Twin wheels carry a tracked robot on its rubber track, one on each side of the track's guide lugs. Design one wheel of the pair. Both are the same piece, and distances run from the plane between them.

- The pair turns in a fixed hub, 54 across and 44 long, on two 20 x 42 x 12 bearings whose outer faces are at 22 mm.
- The guide lugs fill the space out to 22 mm each side. The track ends at 90.
- A bonded rubber tyre, 6 thick and 35 wide, brings the diameter to 96.
- The pair carries up to 3.5 kN, which a stone may put on one wheel alone.
- Joining the pair must not squeeze the bearings.
- An aluminium cap, 26.07 across, is pressed 8 mm deep into the outboard wheel's end. The inboard wheel has none.
- Mud, water and grit.
- 1,600 a year.

One M10 bolt can join the pair if each wheel brings its own half of the axle. I turn wheel and stub in one piece from C45 bar. The stub is 20 mm across and 22.1 long to its shoulder, 0.1 more than the bearing's face, so the two stubs butt in the middle and the bolt's force bypasses the bearings.

The shoulder is 26 across, so it can touch only the inner ring. The rim starts at 26 mm, 4 clear of the lugs, and is 84 across and 35 wide for the tyre.

With 3.5 kN on one rim, the moment at the bearing's centre is 3,500 × 27.5 = 96 N m. The bored stub sees 133 MPa, which C45 bears.

A 26 mm counterbore, 21 deep, sinks the bolt head or nut below the wheel's end. The bolt head goes outboard, where the cap keeps the mud out and clears the head by 3 mm. The nut's side stays open and fills with mud, so it must be cleaned out before a socket goes on. The rim stays solid. That makes 1.7 kg a wheel, but it saves an operation and the weight lies low.

CAD program (CadQuery, mm):

```python
"""Road wheel."""

import cadquery as cq

WHEEL_R, TYRE_T = 48, 6
HUB_L = 44
K6 = 0.01
HUB_END = HUB_L / 2
RIM_START, RIM_END, NAVE_END, BOLT_SEAT = 26, 61, 73, 52

edge = 0.5
spigot_r = (20 + K6) / 2
shoulder_r = 26 / 2
rim_r = WHEEL_R - TYRE_T
bolt_r = 10.5 / 2
bore_r = 26 / 2

outside = [
    (spigot_r - edge, 0),
    (spigot_r, edge),
    (spigot_r, HUB_END + 0.1),
    (shoulder_r - edge, HUB_END + 0.1),
    (shoulder_r, HUB_END + 0.1 + edge),
    (shoulder_r, RIM_START),
    (rim_r - edge, RIM_START),
    (rim_r, RIM_START + edge),
    (rim_r, RIM_END - edge),
    (rim_r - edge, RIM_END),
    (60 / 2, RIM_END),
    (54 / 2, NAVE_END),
]
bore = [
    (bolt_r + edge, 0),
    (bolt_r, edge),
    (bolt_r, BOLT_SEAT - edge),
    (bolt_r + edge, BOLT_SEAT),
    (bore_r, BOLT_SEAT),
    (bore_r, NAVE_END - edge),
    (bore_r + edge, NAVE_END),
]

result = (
    cq.Workplane("XZ")
    .polyline(outside + bore[::-1])
    .close()
    .revolve(360, (0, 0, 0), (0, 1, 0))
)
```
